- Body of a 5/2 spool valve that switches air, up to 8 bar, between an actuator's two chambers.
- Datum: on the actuator's pad, midway between its air ports; x toward the pilot end, z up.
- Pad: ports at x ±12; M5 threads at x ±12, z ±16.
- Spool: 11.85 mm, 58 long, moving 2.5 mm either way. Its axis is 13.5 mm off the pad at z 3. O-rings sit ±10.5, ±13.5 and ±27 mm from its middle.
- A cover closes each end with two M3 screws: 22.9 mm off the pad at z 15, and 4.1 mm at z -15.
- The pilot end needs supply air 23.5 mm off the pad at z -7.5, sealed by a 3.2 x 1 O-ring.
- Supply and two exhausts: G1/4, underneath.
- Room: 53 mm out from the pad.
- Splashed, 0 to 50 °C.
- 6,000 a year.

The air ways are straight holes, so the block is sawn from 27 x 40 mm 6061 bar, bored, drilled and anodised. Its 63 mm length is the spool's 58 mm plus the 5 mm stroke.

- **Ring chambers:** O-rings entering the 12 mm bore pass five cross holes, and a hole's edge would cut them. Each hole therefore ends in a chamber 13.6 mm across. At 0.8 mm deep it is too shallow for a ring to leave its groove, and its ramps press the ring back.
- **Exhaust feeds:** these lie at x ±20.2, though their ports are at ±22.5. The end rings come in to 24.5 mm and the chambers stop at 23 mm. Under the ports' centres they would reach 25.3 mm and open the seal.
- **Port floors:** the G1/4 ports must be finished with a flat-bottomed drill. Their floors lie 2 mm under the bore. An ordinary 11.8 mm drill has a point 3.5 mm long, which would break through as far as x ±25.1 and open the same seal.
- **Pilot air:** a 2 mm drilling from the pad face crosses the supply port and meets a 3 mm one from the end. A pressed-in ball closes its mouth.
- **Mounting:** two M5 screws, set diagonally, with sunk heads.

The model, in CadQuery:

```python
"""Valve block. The origin is in its middle, 13.5 mm out from the brief's datum: the pad face is at y 13.5."""

import cadquery as cq

SIDES = (-1, 1)
G14 = 13.157  # ISO 228 G1/4 air ports
LEAD_IN = (0.4, 0.7)  # 30 degrees at the mouth of a bore that O-rings enter
THREADS = {3: (0.5, 2.5), 5: (0.8, 4.2), 6: (1, 5), G14: (1.337, 11.8)}  # pitch, tap drill
NAMUR_X = 12
NAMUR_Z = 16
BLOCK_END = 31.5
BLOCK_W = 27
BLOCK_H = 40
PORT_X = 22.5
MOUNT_SINK = 5
SPOOL_AT = (0, 3)
PILOT_AT = (-10, -7.5)
SPOOL_BORE = 12
FEED_D, FEED_X = 4.2, (-20.2, 0, 20.2)
CHAMBER_D, CHAMBER_W, CHAMBER_RAMP = 13.6, 2.8, 1.4  # too shallow for a ring to leave its groove, and ramped to the floor
CHAMBERS = sorted([-NAMUR_X, NAMUR_X, *FEED_X])
END_SCREWS = [(-9.4, 15), (9.4, -15)]
MOUNTS = [(-NAMUR_X, NAMUR_Z), (NAMUR_X, -NAMUR_Z)]
BALL_D, BALL_SINK, BALL_Z = 2.5, 2, -6.3


def drill(body, places, plane, d, depth, thread=0):
    """Drills along the normal of the named plane; a threaded hole gets its tap drill and the thread's own depth."""
    for p in places:
        mouth = cq.Workplane(plane, origin=p)
        bore = THREADS[d][1] if thread else d
        body = body.cut(mouth.circle(bore / 2).extrude(depth))
        if thread:
            body = body.cut(cq.Workplane(plane, origin=p).circle(d / 2).extrude(thread))
    return body


def turned(profile, at):
    """Revolves a closed outline of (place along x, radius) about the spool axis."""
    return (
        cq.Workplane("XY", origin=(at, *SPOOL_AT))
        .polyline(profile)
        .close()
        .revolve(360, (0, 0, 0), (1, 0, 0))
    )


block = cq.Workplane("XY").box(2 * BLOCK_END, BLOCK_W, BLOCK_H).edges("|X").fillet(0.5)
block = drill(block, [(-BLOCK_END, *SPOOL_AT)], "YZ", SPOOL_BORE, 2 * BLOCK_END)

half = [(CHAMBER_W / 2 + CHAMBER_RAMP, 0), (CHAMBER_W / 2 + CHAMBER_RAMP, SPOOL_BORE / 2), (CHAMBER_W / 2, CHAMBER_D / 2)]
chamber = half + [(-x, r) for x, r in half[::-1]]
for at in CHAMBERS:  # every cross hole ends in a ring chamber, so that no edge cuts a ring
    block = block.cut(turned(chamber, at))

wide, deep = LEAD_IN
block = block.cut(
    turned([(0, 0), (0, SPOOL_BORE / 2 + wide), (-deep, SPOOL_BORE / 2), (-deep, 0)], BLOCK_END)
)

# ports R, P, S
block = drill(block, [(x, 0, -BLOCK_H / 2) for x in (-PORT_X, 0, PORT_X)], "XY", G14, 15, 12.5)
# port feeds
block = drill(block, [(x, SPOOL_AT[0], -BLOCK_H / 2) for x in FEED_X], "XY", FEED_D, 20)

# NAMUR seal recesses and outlets
outlets = [(s * NAMUR_X, BLOCK_W / 2, 0) for s in SIDES]
block = drill(block, outlets, "XZ", 19.5, 1.4)
block = drill(block, outlets, "XZ", FEED_D, 10.5)

# ball seat and pilot feed
ball = [(0, BLOCK_W / 2, BALL_Z)]
block = drill(block, ball, "XZ", BALL_D - 0.05, BALL_SINK + 0.8)
block = drill(block, ball, "XZ", 2, BLOCK_W / 2 - PILOT_AT[0])

# screw head seats and mounting holes
mounts = [(x, -BLOCK_W / 2, z) for x, z in MOUNTS]
block = drill(block, mounts, "ZX", 9.5, MOUNT_SINK)
block = drill(block, mounts, "ZX", 5.5, BLOCK_W + 0.5)

# pilot drilling and pilot seal recess
pilot = [(BLOCK_END, *PILOT_AT)]
block = drill(block, pilot, "ZY", 3, BLOCK_END + 1)
block = drill(block, pilot, "ZY", 5.3, 0.8)

# end screws
for s, plane in zip(SIDES, ("YZ", "ZY")):
    block = drill(block, [(s * BLOCK_END, y, z) for y, z in END_SCREWS], plane, 3, 9.5, 8)

result = block
```
